- Supports one end of a lift's cross shaft on a robot's chassis.
- Datum: the shaft's axis, at the middle of the bearing's width.
- Bearing: 6006, 55 mm outside and 13 mm wide. Sleeves of 36 mm diameter butt against its inner ring on both sides; on half the shafts a 38 mm collar takes the inboard sleeve's place.
- Chassis: a milled steel seat 38.5 mm below the axis, 24.5 mm along the shaft, from 12.5 mm inboard to 12 mm outboard of the datum, and 116 mm across it.
- Load: 3 kN down and 3.4 kN across the shaft, parallel to the seat.
- Room: the pins of a moving rod 14 mm outboard and a lever 26.5 mm inboard; the lift's frame comes down to 34 mm above the axis.
- The shaft goes in from above with the blocks already on it.
- Quantity: 3,200 a year.

The frame overhead leaves 34 mm, so the block's round top gets a radius of 33 mm. That puts 5.5 mm of aluminium round the 55 mm bearing, though only 4 mm is left under it where the dowel's slot comes up. I cut the profile by laser from 20 mm 6061 plate, then bore the seat and finish the foot.

The bearing is pressed in from the inner face, against a 5 mm shoulder with a 48 mm opening that clears the sleeve.

Two M6 screws, 90 mm apart in a 108 mm foot, hold the block down and can be reached from above. They shouldn't have to take the 3.4 kN by friction, so a slot under the foot fits over an 8 mm dowel in the chassis. The dowel sees 68 MPa in shear. The slot is 8.04 mm wide across the shaft and 10 mm long along it, so the block can find its place along the shaft before it is tightened.

CAD program (FreeCAD, mm):

```python
"""Bearing block. z = 0 is its inner face, where the 6006 bearing goes in. A dowel in the slot under it takes the thrust across the shaft."""

import math

import FreeCAD as App
import Part
from FreeCAD import Vector

TOP_Z = 165
TOP_T = 6
TOP_UNDER = TOP_Z - TOP_T
SEAT_Z = TOP_Z - 0.5
SHAFT_Z = 203
BLOCK_L, BLOCK_T, BLOCK_FOOT, BLOCK_R, BLOCK_SCREWS = 108, 20, 14, 33, 90
DOWEL_D, DOWEL_L = 8, 12
TIGHT = 0.02
BLOCK_BORE = 55 - TIGHT / 2
CLEAR = {3: 3.4, 4: 4.5, 5: 5.5, 6: 6.6, 8: 9}
Y = Vector(0, 1, 0)


def line(a, b):
    return Part.LineSegment(a, b).toShape()


def arc(a, b, c):
    return Part.Arc(a, b, c).toShape()


def side(s):
    """The outline's edges at +x (s = 1) or -x (s = -1), from the foot up to the shaft's height."""
    x, y = BLOCK_L / 2, foot + BLOCK_FOOT
    r, inner = 2, 5.5
    k = 1 - math.sqrt(0.5)
    a = Vector(s * x, foot, 0)
    b = Vector(s * x, y - r, 0)
    b_mid = Vector(s * (x - k * r), y - k * r, 0)
    c = Vector(s * (x - r), y, 0)
    d = Vector(s * (BLOCK_R + inner), y, 0)
    d_mid = Vector(s * (BLOCK_R + k * inner), y + k * inner, 0)
    e = Vector(s * BLOCK_R, y + inner, 0)
    f = Vector(s * BLOCK_R, 0, 0)
    return [line(a, b), arc(b, b_mid, c), line(c, d), arc(d, d_mid, e), line(e, f)]


DOWEL_SLOT = (DOWEL_D + 2, DOWEL_D + 0.04, TOP_UNDER + DOWEL_L - SEAT_Z + 0.5)  # length along the shaft, width, depth

foot = SEAT_Z - SHAFT_Z
edges = side(1) + side(-1)
edges.append(arc(Vector(BLOCK_R, 0, 0), Vector(0, BLOCK_R, 0), Vector(-BLOCK_R, 0, 0)))
edges.append(line(Vector(-BLOCK_L / 2, foot, 0), Vector(BLOCK_L / 2, foot, 0)))
profile = Part.Wire(Part.sortEdges(edges)[0])
block = Part.Face(profile).extrude(Vector(0, 0, BLOCK_T))

block = block.cut(Part.makeCylinder(BLOCK_BORE / 2, BLOCK_T - 5))
block = block.cut(Part.makeCone((BLOCK_BORE + 1) / 2, BLOCK_BORE / 2, 0.5))
block = block.cut(Part.makeCylinder(48 / 2, BLOCK_T))
for s in (1, -1):
    block = block.cut(Part.makeCylinder(CLEAR[6] / 2, BLOCK_FOOT, Vector(s * BLOCK_SCREWS / 2, foot, BLOCK_T / 2), Y))

length, width, depth = DOWEL_SLOT
r = width / 2
z0 = BLOCK_T / 2 - (length - width) / 2
z1 = BLOCK_T / 2 + (length - width) / 2
slot = Part.Wire([
    line(Vector(r, foot, z0), Vector(r, foot, z1)),
    arc(Vector(r, foot, z1), Vector(0, foot, z1 + r), Vector(-r, foot, z1)),
    line(Vector(-r, foot, z1), Vector(-r, foot, z0)),
    arc(Vector(-r, foot, z0), Vector(0, foot, z0 - r), Vector(r, foot, z0)),
])
block = block.cut(Part.Face(slot).extrude(Y * depth))

result = block.removeSplitter()
Part.show(result)
```
